- Drives one axis of an inspection camera from a micro gear motor. The same piece serves two places in each product: 300 a year.
- Datum: the motor's face, lengths along its shaft.
- Shaft: 3 mm, flat 1 mm from its centre, ends at 10.
- Motor screws: two heads, 3 in diameter, 4.5 to each side of the shaft, reaching up to 3.1.
- Mates: module 0.5, 20 degrees. One has 42 teeth at a centre distance of 15, face from 7.8 to 10.8. The other has 62 teeth at 20, face from 28 to 30.5 on its own scale, which is 8 to 10.5 here.
- A cover lies at 11 in the second place.
- Torque: 0.1 N m in use, about 0.2 N m when a slipping coupling lets go.
- Light grease, dry air, slow running both ways.

Centre distances of 15 and 20 with 42 and 62 teeth both call for 18 teeth here, so one pinion does both jobs. The teeth stand from 8 to 10.5, inside both mates' faces and half a millimetre under the cover.

At 0.2 N m the tooth force is 0.2/0.0045 = 44 N. On 2.5 mm of face that is about 115 MPa at the root, which free-cutting brass carries at this slow speed.

Below the teeth is a plain hub, 7.5 in diameter. It starts at 3.3 because the motor's screw heads reach under it up to 3.1. An M2 set screw at 5.6 bears on the shaft's flat, so torque in either direction isn't left to friction on a round shaft.

The bore is 3.02, close enough to keep the teeth running true. The blank is turned from bar and the teeth are hobbed, with 0.05 taken off each for backlash.

The part in FreeCAD (millimetres):

```python
"""Camera pinion."""

from math import acos, cos, degrees, pi, radians, sin, tan

import FreeCAD as App
import Part
from FreeCAD import Vector

CAM_PLAY = 0.05
CAM_M = 0.5
PINION_Z = 18
CAM_GEAR_W = 2.5
PINION_D, PINION_HUB, PINION_TEETH, PINION_SCREW = 7.5, 3.3, 8, 5.6  # from the micro motor's face


def polar(r, angle):
    return Vector(r * cos(radians(angle)), r * sin(radians(angle)), 0)


def tooth_flank(m, z, backlash):
    """Root, base, pitch and tip points of a 20 degree involute flank: (radius, half the tooth's angle)."""
    r, involute = m * z / 2, lambda a: tan(a) - a
    base, root = r * cos(radians(20)), r - 1.25 * m
    half = lambda at: degrees((pi * m / 2 - backlash) / (2 * r) + involute(radians(20)) - involute(acos(min(1, base / at))))
    return [(at, half(at)) for at in (root, max(base, root), r, r + m)]


def gear_face(m, z, backlash):
    """A spur gear's outline, with a tooth on +x."""
    root, base, pitch, tip = tooth_flank(m, z, backlash)
    edges = []
    for k in range(z):
        at = lambda point, way, k=k: polar(point[0], k * 360 / z + way * point[1])
        if base[0] > root[0]:
            edges.append(Part.LineSegment(at(root, -1), at(base, -1)).toShape())
        edges.append(Part.Arc(at(base, -1), at(pitch, -1), at(tip, -1)).toShape())
        edges.append(Part.Arc(at(tip, -1), at(tip, 0), at(tip, 1)).toShape())
        edges.append(Part.Arc(at(tip, 1), at(pitch, 1), at(base, 1)).toShape())
        if base[0] > root[0]:
            edges.append(Part.LineSegment(at(base, 1), at(root, 1)).toShape())
        edges.append(Part.LineSegment(at(root, 1), at(root, -1, (k + 1) % z)).toShape())
    return Part.Face(Part.Wire(edges))


hub = Part.makeCylinder(PINION_D / 2, PINION_TEETH - PINION_HUB, Vector(0, 0, PINION_HUB))
gear = gear_face(CAM_M, PINION_Z, CAM_PLAY).extrude(Vector(0, 0, CAM_GEAR_W))
gear.translate(Vector(0, 0, PINION_TEETH))
bore = Part.makeCylinder(3.02 / 2, 9, Vector(0, 0, PINION_HUB))
screw = Part.makeCylinder(2 / 2, 3.4, Vector(0, PINION_D / 2, PINION_SCREW), Vector(0, -1, 0))

pinion = hub.fuse(gear).cut(bore).cut(screw).removeSplitter()

result = pinion
Part.show(result)
```
